Design the lower deck of a six-arm drone body; 200 a year. Datum: body centre, first arm along x, arms every 60 degrees.

- Hinge blocks, 33 wide, stand on top from radius 128 to 168. Their M3 threads are at radii 132.5 and 164, 13.5 either side of the arm line.
- M3 points for legs: x ±114, y ±42.5 and ±73.5.
- M3 points for the battery bay: x ±80.65, y ±49.5 and ±56.5; also x ±31, y -113.5.
- Side panels, 1 thick, stand 142 from the centre, with 8 mm tabs 39 either side of mid-side.
- A hook 7 wide sweeps radius 151 to 162 on each arm line.
- Boards: M3 on 30.5 and 45 squares at the centre.
- Battery leads need two 34 x 16 grommet openings at y ±123. Arm leads are tied down near radius 120.

Folded arms pass at radius 170. In flight each hinge pulls outwards with 1.1 kN. This issue is a cheap ground build; a flight build will share the drawing.

Everything that meets this deck is flat, so it is one 2 mm sheet, milled to profile with no tooling. Phenolic laminate suits the cheap ground build. It is not cleared for the 1.1 kN pull; the flight build needs carbon sheet to the same outline.

The outline is a hexagon 294 across the flats. A 34 mm nose at each corner covers the hinge block and ends at radius 168, 2 mm short of the folded arm.

The tab slots are 1.25 wide for the 1 mm panels, with a 0.4 chamfer on the upper face, where the tabs enter. The hook slots are 12 x 7.6, which gives the 7 mm hook 0.3 a side. Screw holes are 3.2. Pairs of holes 12 apart at radius 120 take a cable tie for each arm's leads.

Six 54 mm holes at radius 72 save mass. They leave 18 mm webs between them and keep clear of the board pattern and the bay's screws.

CAD program (build123d, mm):

```python
"""Bottom plate."""

import math
from build123d import *

M3_CLEAR = 3.2
LEAD_IN = 0.4
LEG_Y = 58
ARMS = 6
PLATE_T = 2
PLATE_APOTHEM = 147
NOSE_W, NOSE_ROOT_R, NOSE_TIP_R = 34, 10, 1.5
PANEL_T = 1
PANEL_APOTHEM = 142
TAB_W = 8
TAB_X = 39
TAB_PLAY = 0.25
OVAL, OVAL_Y = (34, 16), 123  # for the battery leads, beyond the pack's ends; the pack never passes under the front one
TIE_R, TIE_PITCH = 120, 12  # a cable tie holds each arm's leads down behind its hinge
LIGHTENING_D, LIGHTENING_R = 54, 72
BOARD_PITCHES = (30.5, 45)  # standard flight controller and power board patterns
POST_X, POST_PITCH = 114, 31
PIVOT_R = 182
BLOCK_W = 33
CHEEK_T = 6
BLOCK_FOOT_X = -14
BOTTOM_SCREWS_X = (-18, -49.5)
LATCH_TRAVEL = 6
LATCH_SETTING = 2  # the latch and its hook can be set this far either way, to take up tolerance and wear
HOOK_T = 3
HOOK_X = -23.5
HOOK_SLOT_W, HOOK_SLOT_R = 7.6, 1
TRAY_SIDE_PLAY = 0.15
TRAY_W = 152
TRAY_FRONT = -109
BAR_T = 6
BAR_FOOT_T = 11
BAR_GROOVE = 3.5
GUIDE_W = 5.5
GUIDE_GROOVE = 4
SIDE_POST_Y = 53
SIDE_SCREW_PITCH = 7
STOP_POST_X = 31
CHEEK_Y = (BLOCK_W - CHEEK_T) / 2
BAR_OUT = BAR_FOOT_T - BAR_GROOVE - BAR_T / 2  # from the battery tray's front edge to the bay's screws at y -113.5
GUIDE_X = TRAY_W / 2 + TRAY_SIDE_PLAY - GUIDE_GROOVE + GUIDE_W / 2
SIDE_POST_X = GUIDE_X + (GUIDE_W + BAR_T) / 2
STOP_POST_Y = TRAY_FRONT - BAR_OUT
ANGLES = [360 / ARMS * k for k in range(ARMS)]
SIDES = (1, -1)
CORNERS = [(sx, sy) for sx in SIDES for sy in SIDES]


def turned(x, y, angle):
    c, s = math.cos(math.radians(angle)), math.sin(math.radians(angle))
    return (x * c - y * s, x * s + y * c)


def block_screws(xs):
    return [turned(PIVOT_R + x, s * CHEEK_Y, a) for a in ANGLES for x in xs for s in SIDES]


POST_SPOTS = [(sx * POST_X, sy * LEG_Y + s * POST_PITCH / 2) for sx, sy in CORNERS for s in SIDES]
BAR_SPOTS = [(sx * SIDE_POST_X, sy * SIDE_POST_Y + s * SIDE_SCREW_PITCH / 2) for sx, sy in CORNERS for s in SIDES]
BAR_SPOTS += [(s * STOP_POST_X, STOP_POST_Y) for s in SIDES]
BOARD_SPOTS = [(sx * pitch / 2, sy * pitch / 2) for pitch in BOARD_PITCHES for sx, sy in CORNERS]
TIE_SPOTS = [turned(TIE_R, s * TIE_PITCH / 2, a) for a in ANGLES for s in SIDES]
TAB_SPOTS = [turned(s * TAB_X, PANEL_APOTHEM, a) for a in ANGLES for s in SIDES]
LIGHTENING_SPOTS = [turned(LIGHTENING_R, 0, a) for a in ANGLES]
TAB_SLOT = (TAB_W - 2 * TAB_PLAY, PANEL_T + TAB_PLAY)


def rounded(corners):
    """An outline through (x, y, radius) corners."""
    with BuildSketch() as outline:
        with BuildLine():
            Polyline([c[:2] for c in corners], close=True)
        make_face()
        for radius in sorted({c[2] for c in corners} - {0}):
            spots = [Vector(c[:2]) for c in corners if c[2] == radius]
            fillet([v for v in outline.vertices() if any((Vector(v) - s).length < 1e-4 for s in spots)], radius)
    return outline.sketch


def body_outline(nose_x):
    """A body plate with its slots for the panels' tabs and the latches' hooks."""
    root = (PLATE_APOTHEM - NOSE_W / 4) / math.cos(math.pi / ARMS)
    nose = [(root, -1, NOSE_ROOT_R), (PIVOT_R + nose_x, -1, NOSE_TIP_R), (PIVOT_R + nose_x, 1, NOSE_TIP_R), (root, 1, NOSE_ROOT_R)]
    slot_front, slot_back = HOOK_X + (HOOK_T + HOOK_SLOT_R) / 2 + LATCH_SETTING, HOOK_X - (HOOK_T + HOOK_SLOT_R) / 2 - LATCH_TRAVEL
    with BuildSketch() as outline:
        add(rounded([(*turned(x, s * NOSE_W / 2, a), r) for a in ANGLES for x, s, r in nose]))
        with PolarLocations(PANEL_APOTHEM, ARMS, 180 / ARMS):
            with Locations((0, TAB_X), (0, -TAB_X)):
                SlotCenterToCenter(*TAB_SLOT, 90, mode=Mode.SUBTRACT)
        with PolarLocations(PIVOT_R + (slot_front + slot_back) / 2, ARMS):
            RectangleRounded(slot_front - slot_back, HOOK_SLOT_W, HOOK_SLOT_R, mode=Mode.SUBTRACT)
    return outline.sketch


def tab_mouths(face):
    return face.edges().filter_by(lambda e: any(math.dist(spot, (e.center().X, e.center().Y)) < TAB_W * 0.6 for spot in TAB_SPOTS))


with BuildPart() as plate:
    with BuildSketch():
        add(body_outline(BLOCK_FOOT_X))
        with Locations((0, OVAL_Y), (0, -OVAL_Y)):
            SlotOverall(*OVAL, mode=Mode.SUBTRACT)
        with Locations(LIGHTENING_SPOTS):
            Circle(LIGHTENING_D / 2, mode=Mode.SUBTRACT)
    extrude(amount=PLATE_T)
    chamfer(tab_mouths(plate.faces().sort_by(Axis.Z)[-1]), LEAD_IN)
    with Locations(block_screws(BOTTOM_SCREWS_X) + POST_SPOTS + BAR_SPOTS + BOARD_SPOTS + TIE_SPOTS):
        Hole(M3_CLEAR / 2)

result = plate.part
```
